- Swivelling middle barrel of a pattern projector; a gobo tray slides across it.
- Datum: rear face, z = 0, z forward.
- Bearing: 82 mm bore, room from z = −0.2 to 12.5; then a 77.5 mm hole. A 2 mm O-ring brakes it at 20% squeeze.
- A condenser dome, 65 mm across at z = 0, reaches z = 20.3.
- Tray: 61.8 × 4.8 mm, front face at z = 50, 40 mm windows. Its ears stop it 17.5 mm either side of the axis, beyond 31 mm from its centre line.
- Detents, 28 mm either side of that line: 4 mm balls, springs 3.8 × 5.8 mm, M5×5 set screws, pressing forward on the tray.
- Front: a 76 mm collar, M68×1, seats at z = 73.5; its 63 mm sleeve reaches z = 52. A 57.9 mm lens flange must stop at z = 51.5.
- Loads: 200 N sideways at z = 153.5; 100 N on the tray; 5 N·m that turns the lens flange against its stop, on a thread of 12 mm lead.
- 3,000 a year.

The slot nearly cuts this barrel in two, so what remains beside it must carry the sideways load. Two pillars are left, each 35 mm wide and 7 mm thick in the middle. The 200 N acts 108.5 mm ahead of the slot's rear wall, and gives about 12 MPa in the weaker direction. The pillars' side faces are the tray's stops.

The barrel is turned from 6061 tube and hard anodised for the swivel and the tray. A disc cutter enters through the 53 mm front lip and saws the 62 × 5 mm slot from inside, both walls in one set-up. The notches for the ears are cut from outside.

Behind the slot is a 13.5 mm wall with a 46 mm aperture, which blocks stray light. It is thick enough to hold ball, spring and screw in line, fitted from the rear. A 3.7 mm mouth keeps each ball in when the tray is out.

The lip that stops the lens flange is only 1.5 mm thick, because tray and flange lie that close. It is the most stressed place: without friction, 5 N·m on a 12 mm lead presses it with 2π × 5000 / 12 = 2,600 N. That acts 5.7 mm inside the 66 mm bore, where the lip is rooted, and gives about 190 MPa there. 6061-T6 yields at 240 MPa or more, and friction in the thread lowers the load.

The part in CadQuery (millimetres):

```python
"""Gate barrel."""

import cadquery as cq


class Thread:
    """Metric, with the width of its relief groove."""

    def __init__(self, d, pitch, relief):
        self.d, self.pitch, self.relief = d, pitch, relief


COLLAR_THREAD = Thread(68, 1, 2)
DETENT_THREAD = Thread(5, 0.8, 0)
THREAD_L = 8  # of the barrels' joints
EDGE = 0.3
CUSHION_GAP = 1.6
FLANGE_D = 82
FLANGE_L = 12.5
SWIVEL_PLAY = 0.15
SWIVEL_GROOVE_W = 2.5
GATE_D, GATE_L, SLOT_Z, SLOT_W, SLOT_T, EAR_X = 76, 73.5, 45, 62, 5, 17.5
GATE_BORE, WALL_Z, APERTURE_D, LIP_BORE, LIP_T, FRONT_BORE = 72, 31.5, 46, 53, 1.5, 66
DETENT_Y = 28
DETENT_BORE = 4.2
BALL_MOUTH = 3.7
BALL_LIP = 0.4
TAP_DEPTH = 6
DETENTS = [(0, DETENT_Y), (0, -DETENT_Y)]
SWIVEL_GROOVE_D = FLANGE_D - 2 * CUSHION_GAP
LIP_Z = SLOT_Z + SLOT_T + LIP_T


def boss(d, z0, z1, places=((0, 0),)):
    return cq.Workplane("XY", origin=(0, 0, z0)).pushPoints(places).circle(d / 2).extrude(z1 - z0)


def undercut_d(thread):
    return thread.d + 0.4


def socket(thread, mouth, floor):
    """An inside thread with its relief at the floor."""
    relief = thread.relief if mouth > floor else -thread.relief
    return boss(thread.d, floor, mouth).union(boss(undercut_d(thread), floor, floor + relief))


swivel_groove = (
    cq.Workplane("XY", origin=(0, 0, (FLANGE_L - SWIVEL_GROOVE_W) / 2))
    .circle(FLANGE_D / 2)
    .circle(SWIVEL_GROOVE_D / 2)
    .extrude(SWIVEL_GROOVE_W)
)

gate = (
    boss(FLANGE_D - SWIVEL_PLAY, 0, FLANGE_L)
    .edges("%CIRCLE")
    .chamfer(EDGE)
    .cut(swivel_groove)
    .union(boss(GATE_D, FLANGE_L, GATE_L))
    .faces(">Z")
    .edges()
    .chamfer(EDGE)
)

gate = (
    gate.cut(boss(GATE_BORE, 0, WALL_Z))
    .faces("<Z")
    .edges(cq.selectors.RadiusNthSelector(0))
    .chamfer(EDGE)
)

gate = (
    gate.cut(boss(FRONT_BORE, LIP_Z, GATE_L))
    .cut(socket(COLLAR_THREAD, GATE_L, GATE_L - THREAD_L - COLLAR_THREAD.relief))
    .cut(boss(LIP_BORE, SLOT_Z, LIP_Z))
    .cut(boss(APERTURE_D, WALL_Z, SLOT_Z))
    .edges("%CIRCLE")
    .edges(cq.selectors.RadiusNthSelector(0))
    .edges("<Z")
    .chamfer(EDGE)
)

slot = cq.Workplane("XY", origin=(0, 0, SLOT_Z)).rect(FLANGE_D, SLOT_W).extrude(SLOT_T)
notches = (  # where the tray's ears stop
    cq.Workplane("XY", origin=(0, 0, SLOT_Z))
    .pushPoints([(EAR_X + GATE_D / 2, 0), (-EAR_X - GATE_D / 2, 0)])
    .rect(GATE_D, GATE_D)
    .extrude(SLOT_T)
)
gate = gate.cut(slot).cut(notches)

# a lip keeps each ball in until the tray is fitted
gate = (
    gate.cut(boss(BALL_MOUTH, WALL_Z, SLOT_Z, DETENTS))
    .cut(boss(DETENT_BORE, WALL_Z, SLOT_Z - BALL_LIP, DETENTS))
    .cut(boss(DETENT_THREAD.d, WALL_Z, WALL_Z + TAP_DEPTH, DETENTS))
)

result = gate
```
